Two motor-driven spindles sit on a swinging arm in a paint booth. They need a removable cover against overspray and splashes. Datum: the arm's underside and its middle.

- The arm is an open channel, 1,024 long, 194.5 wide outside and 50 high. Each side has M4 threads at height 30, at the middle and 380 either way.
- At 460 either side of the middle, a round boss of 48 mm diameter rises to 123. Its seal is a rubber ring that sits in a 55 mm hole.
- Round each boss a flange of 80 mm diameter, with its screw heads, reaches 95.
- The drives stay below 70 and inside the channel's width.
- Separate plates, welded to the cover, close the two ends.
- The arm swings at 90°/s and carries no load through the cover.
- 40 a year.

The cover carries nothing, so 2 mm DC01 sheet is enough: laser-cut, with four 45° bends that give sides, bevels and top in one piece. At 1,026 long it passes the channel by 1 mm at each end, which leaves the end plates clear.

It is 200 wide outside. That leaves 0.75 mm to the channel on each side for bend tolerance and two coats of paint, and the screws spring the sides in. At 100 high, its underside is at 98, 3 mm over the tallest screw heads.

Two 55 mm holes in the top take the seal rings round the bosses. Six 5.5 mm holes in the sides give the M4 screws some play, so that holes in folded sheet still meet the threads. The bevels are 18 mm. Cut edges are broken 0.3 for the hands that lift it off.

The part in FreeCAD (millimetres):

```python
"""Arm hood, along z with y up; its origin is the middle of the arm's underside."""

import FreeCAD as App
import Part
from FreeCAD import Vector

CLEAR = {3: 3.4, 4: 4.5, 5: 5.5, 6: 6.6, 8: 9, 10: 11}
SHEET = 2
EDGE_BREAK = 0.3  # what is too long for the tumbler is brushed at the bench; drawn on the pieces whose cut edges a hand meets
FIXING_HOLE = 15  # the largest hole that lies under a head or nut
ARM_L = 1026
ARM_WIDTH = 200
ARM_H = 100
ARM_BEVEL = 18
STATION = 460
HOOD_FOLD = [(s * (ARM_WIDTH / 2 - dx), y) for s in (1, -1) for dx, y in [(0, 0), (0, ARM_H - ARM_BEVEL), (ARM_BEVEL, ARM_H)][::s]]
HOOD_SCREW_Y, HOOD_SCREW_Z = (-380, 0, 380), 30
HOOD_HOLE = 55
FRONT = Vector(0, -1, 0)


def drill(shape, d, depth, points, way):
    return shape.cut([Part.makeCylinder(d / 2, depth, Vector(*p), way) for p in points])


def folded(fold, thickness, z0, z1):
    """Sheet along z, bent at a radius of one thickness; the metal lies to the left of the line."""
    line = [Vector(x, y, z0) for x, y in fold]
    ways = [(b - a).normalize() for a, b in zip(line, line[1:])]
    lefts = [Vector(-w.y, w.x, 0) for w in ways]
    far = [p + (a + b) * (thickness / (1 + a.dot(b))) for p, a, b in zip(line, lefts[:1] + lefts, lefts + lefts[-1:])]
    points = line + far[::-1]
    sheet = Part.Face(Part.makePolygon(points + points[:1])).extrude(Vector(0, 0, z1 - z0))

    outer, inner = [], []
    for k in range(1, len(line) - 1):
        left_turn = ways[k - 1].cross(ways[k]).z > 0
        outer.append(line[k] if left_turn else far[k])
        inner.append(far[k] if left_turn else line[k])
    half = Vector(0, 0, (z1 - z0) / 2)
    for corners, radius in ((outer, 2 * thickness), (inner, thickness)):
        bends = [e for e in sheet.Edges if any((e.CenterOfMass - p - half).Length < 1e-4 for p in corners)]
        sheet = sheet.makeFillet(radius, bends)
    return sheet


def break_edges(sheet, size, thickness=SHEET):
    """Chamfers the outline and the openings of a sheet on both faces; a size of 0 leaves the blank as it is cut."""
    def across(edge):
        return isinstance(edge.Curve, Part.Line) and abs(edge.Length - thickness) < 1e-4

    def fixing(edge):
        return len(edge.Vertexes) == 1 and 2 * edge.Curve.Radius <= FIXING_HOLE

    if not size:
        return sheet
    cuts = [face for face in sheet.Faces if any(across(edge) for edge in face.Edges)]
    return sheet.makeChamfer(size, [edge for face in cuts for edge in face.Edges if not across(edge) and not fixing(edge)])


edge_break = EDGE_BREAK

hood = folded(HOOD_FOLD, SHEET, -ARM_L / 2, ARM_L / 2)
for s in (-1, 1):
    hood = drill(hood, HOOD_HOLE, SHEET, [(0, ARM_H, s * STATION)], FRONT)
    hood = drill(hood, CLEAR[5], SHEET, [(s * ARM_WIDTH / 2, HOOD_SCREW_Z, z) for z in HOOD_SCREW_Y], Vector(-s, 0, 0))
hood = break_edges(hood, edge_break)

result = hood
Part.show(result)
```
